A floor robot's brush roller runs in a housing that floats with the floor. Datum: x left from the robot's middle, y rearward from the roller axis, z from the floor, in mm.

- Roller: diameter 40.4, length 169.6, centred on x 4, z 19.5. Its left end has a 12 square bearing block, x 89.6 to 95, fitted from below. Its right end sits 3.3 deep on the gear case's square drive dog.
- Right: a gear case bolts on at x -86.5, with 2.2 screws at y 3, z 44.6 and y 26, z 14.6, and a 12 boss on the axis. It carries the right pivot.
- Left pivot: y -55, z 28.5, in an open 4.6 saddle at x 103 to 105. Stops act on a peg at y -29. Swing: 2.5° down, 5° up.
- Air leaves at y 27 through 68 × 12.5, x -30 to 38, z 24.5 to 37, into a rubber cuff.
- A guard closes it at z 10, with hooks in front and latches behind at x -48.5 and 56.5.
- A duct crosses at z 48.5, x -38 to 110. At x 59 to 81 it slopes down forward, from y -7 to z 30.3 at y -37.
- Peak torque 0.15 N m; 60,000 yearly.

The space between roller and duct sets the section. The tunnel has a 21 mm radius, 0.8 mm clear of the roller, and a 2 mm wall. Its top is at 42.5 mm. Lifted by 5° it reaches 47.3 mm, still 1.2 mm under the duct, and 1.6 mm from the duct's slope. The upper screw boss then reaches 52.3 mm, but it stands 38 mm to the right of the duct.

It is injection moulded in ABS, which is stiff enough for these light loads. The left pivot pin and the stop peg, both 4.4 mm, are moulded onto an arm, so they need no separate parts. On the right, two bosses take the gear case's screws, and a 12.2 mm hole takes its boss.

The bearing block enters a slot that is open below, with 4 mm free to its left, so the roller slides 3.3 mm left off its drive dog and then comes out downward. The spout has a barb, 62 mm long, on each of its two flat sides, and the rubber cuff hooks behind them. Windows in the front wall and the rear ledge take the guard's hooks and latches.

The model, in FreeCAD:

```python
"""Brush housing. Here y runs rearward from the robot's middle, so the roller axis lies at y 31; x and z are as in the brief."""

import math
import FreeCAD as App
import Part
from FreeCAD import Vector

WALL = 2
DRAFT = 0.6
CORNER_R = 1
PLAY = 0.2  # between mouldings
SMALL_PILOT = 1.75
SMALL_BOSS = 5
TOP = 80.5
BUSH_D = 8
HOOD = [(103, -68), (146.5, -68), (146.5, 26), (133.5, 26), (133.5, 46), (103, 46)]
HOOD_IN = HOOD[0][0]
ROLLER_Y = 31
ROLLER_Z = 19.5
MOUTH_X = 4
GUARD_REAR = 71.5
GUARD_TOP = 9.8
LATCH_X = (MOUTH_X - 52.5, MOUTH_X + 52.5)
LATCH_W = 15
LATCH_Y = (56.4, 68)
TUNNEL_R, TROUGH_X = 21, (-86.5, 101.3)
ROLLER_L = 169.6
CAP_SIZE = 12
CAP_L = 5.4
CAP_X = MOUTH_X + ROLLER_L / 2 + 0.8
ROLLER_CASE_EARS = [(34, 44.6), (57, 14.6)]  # y, z
FLOAT_Y, FLOAT_Z, FLOAT_PEG_Y, FLOAT_D = -24, 28.5, 2, 4.4
SPOUT_W = 68
SPOUT_Z = (24.5, 37)
SPOUT_END = 58
BARB_W, BARB_Y, BARB_OUT = 62, 56.8, 2.6  # along the spout's two flat sides, for the rubber cuff

X_AXIS = Vector(1, 0, 0)


def rect(x0, x1, y0, y1, z, r=0):
    """A rectangular wire at height z, with corners of radius r."""
    if not r:
        return Part.makePolygon([Vector(x0, y0, z), Vector(x1, y0, z), Vector(x1, y1, z), Vector(x0, y1, z), Vector(x0, y0, z)])
    up = Vector(0, 0, 1)
    return Part.Wire([
        Part.makeLine(Vector(x0 + r, y0, z), Vector(x1 - r, y0, z)),
        Part.makeCircle(r, Vector(x1 - r, y0 + r, z), up, 270, 360),
        Part.makeLine(Vector(x1, y0 + r, z), Vector(x1, y1 - r, z)),
        Part.makeCircle(r, Vector(x1 - r, y1 - r, z), up, 0, 90),
        Part.makeLine(Vector(x1 - r, y1, z), Vector(x0 + r, y1, z)),
        Part.makeCircle(r, Vector(x0 + r, y1 - r, z), up, 90, 180),
        Part.makeLine(Vector(x0, y1 - r, z), Vector(x0, y0 + r, z)),
        Part.makeCircle(r, Vector(x0 + r, y0 + r, z), up, 180, 270),
    ])


def box(x0, x1, y0, y1, z0, z1):
    return Part.makeBox(x1 - x0, y1 - y0, z1 - z0, Vector(x0, y0, z0))


def prism(x0, x1, y0, y1, start, end, r=0, along="z"):
    """A rectangle carried from start to end, narrowing by the draft. Along y, the outline is given in x and z."""
    inset = abs(end - start) * math.tan(math.radians(DRAFT))
    sign = -1 if along == "y" else 1
    solid = Part.makeLoft([
        rect(x0, x1, y0, y1, sign * start, r),
        rect(x0 + inset, x1 - inset, y0 + inset, y1 - inset, sign * end, r - inset if r else 0),
    ], True, True)
    if along == "y":
        solid.rotate(Vector(0, 0, 0), X_AXIS, 90)
    return solid


def rod(d, start, end, at):
    """A round rod along x, narrowing by the draft."""
    length = end - start
    return Part.makeCone(d / 2, d / 2 - length * math.tan(math.radians(DRAFT)), length, Vector(start, *at), X_AXIS)


def arch(r, start, end):
    """The tunnel's section, over the roller and open below, carried along x."""
    lean = math.asin(0.6 / (ROLLER_Z + 30))
    bottom = GUARD_TOP + PLAY
    foot = (r + (ROLLER_Z - bottom) * math.sin(lean)) / math.cos(lean)
    side, side_z = r * math.cos(lean), ROLLER_Z + r * math.sin(lean)
    a = Vector(start, ROLLER_Y + foot, bottom)
    b = Vector(start, ROLLER_Y + side, side_z)
    crown = Vector(start, ROLLER_Y, ROLLER_Z + r)
    c = Vector(start, ROLLER_Y - side, side_z)
    d = Vector(start, ROLLER_Y - foot, bottom)
    wire = Part.Wire([
        Part.makeLine(a, b),
        Part.Arc(b, crown, c).toShape(),
        Part.makeLine(c, d),
        Part.makeLine(d, a),
    ])
    return Part.Face(wire).extrude(Vector(end - start, 0, 0))


def spout(start, end, grow=0):
    return prism(MOUTH_X - SPOUT_W / 2 - grow, MOUTH_X + SPOUT_W / 2 + grow, SPOUT_Z[0] - grow, SPOUT_Z[1] + grow, start, end, 3 + grow, "y")


def barb_window():
    """The mould's steel reaches through the ledge to the front of the lower barb."""
    return prism(MOUTH_X - BARB_W / 2 - 0.3, MOUTH_X + BARB_W / 2 + 0.3, BARB_Y - 2.4, BARB_Y + 0.15, GUARD_TOP - 1, SPOUT_Z[0] - 1.55)


low, (right, left), rear = GUARD_TOP + PLAY, TROUGH_X, ROLLER_Y + TUNNEL_R
(top_y, top_z), (rear_y, rear_z) = ROLLER_CASE_EARS

ledge = Part.Face(Part.makePolygon([
    Vector(right, rear, low),
    Vector(right, GUARD_REAR, low),
    Vector(right, GUARD_REAR, low + WALL),
    Vector(right, rear, low + WALL + 0.25),
    Vector(right, rear, low),
])).extrude(Vector(left - right, 0, 0))
housing = arch(TUNNEL_R + WALL, right, left).fuse(ledge).removeSplitter()
# The inside corner between the arch and the ledge
corner = [
    e for e in housing.Edges
    if e.Length > 100
    and rear + 1 < e.CenterOfMass.y < rear + 3
    and low + WALL < e.CenterOfMass.z < low + WALL + 0.3
]
housing = housing.makeFillet(CORNER_R, corner)

housing = housing.multiFuse([
    spout(ROLLER_Y, SPOUT_END, 1.9),
    box(MOUTH_X - BARB_W / 2, MOUTH_X + BARB_W / 2, BARB_Y, SPOUT_END, SPOUT_Z[0] - BARB_OUT, SPOUT_Z[1] + BARB_OUT),
    box(MOUTH_X - BARB_W / 2 - 2, MOUTH_X + BARB_W / 2 + 2, rear + 0.5, BARB_Y - 2, low + 1, SPOUT_Z[0] - 0.8),
]).removeSplitter()
housing = housing.cut(barb_window())

# Bosses for the gear case; the left-hand pivot arm with its pin and stop peg
half = SMALL_BOSS / 2
housing = housing.multiFuse([
    prism(right - 10, right + 10, top_y - half, top_y + half, ROLLER_Z + TUNNEL_R - 1, top_z + half),
    prism(right - 10, right + 10, rear_z - 0.2 - half, rear_z - 0.2 + half, rear, rear_y + half, along="y"),
    prism(left - 3.3, left + 3.3, FLOAT_Z - 4.2, FLOAT_Z + 4.2, ROLLER_Y - TUNNEL_R + 1, FLOAT_Y - 4, along="y"),
])
housing = housing.common(box(right, left, -50, 100, 0, TOP)).removeSplitter()
housing = housing.multiFuse([
    Part.makeCylinder((FLOAT_D + 2.6) / 2, HOOD_IN - PLAY - left, Vector(left, FLOAT_Y, FLOAT_Z), X_AXIS),
    rod(FLOAT_D, left, HOOD_IN + WALL, (FLOAT_Y, FLOAT_Z)),
    rod(FLOAT_D, left, HOOD_IN + WALL, (FLOAT_PEG_Y, FLOAT_Z)),
]).removeSplitter()

# Tunnel, less a saddle for the roller's bearing block; outlet
tunnel = arch(TUNNEL_R, right - 10, left + 10).common(prism(right + WALL, left - WALL, -50, 100, low, TOP))
saddle = prism(CAP_X + 3.2, CAP_X + CAP_L, -50, 100, TOP / 2 + 2, ROLLER_Z)
block = (CAP_SIZE + 0.6) / 2
saddle = saddle.cut(prism(-200, 200, ROLLER_Y - block, ROLLER_Y + block, ROLLER_Z - 1, ROLLER_Z + CAP_SIZE / 2 + 0.1))
room = tunnel.cut(saddle).removeSplitter()
room = room.makeFillet(CORNER_R, [e for e in room.Edges if e.CenterOfMass.z > ROLLER_Z + TUNNEL_R / 2])
housing = housing.cut(room).cut(spout(SPOUT_END, ROLLER_Y))
housing = housing.cut(Part.makeCylinder((BUSH_D + 4.2) / 2, WALL + 1, Vector(right, ROLLER_Y, ROLLER_Z), X_AXIS))
for ear in ROLLER_CASE_EARS:
    housing = housing.cut(rod(SMALL_PILOT, right, right + 8.5, ear))

# Windows for the guard's hooks and latches
for x in LATCH_X:
    housing = housing.cut(box(x - 5.5, x + 5.5, 0, ROLLER_Y - TUNNEL_R + 1, low + 1.6, low + 3.8))
    housing = housing.cut(box(x - LATCH_W / 2 - 0.5, x + LATCH_W / 2 + 0.5, LATCH_Y[0] - 0.6, LATCH_Y[1] + 0.3, low, low + 3))

result = housing.removeSplitter()
Part.show(result)
```
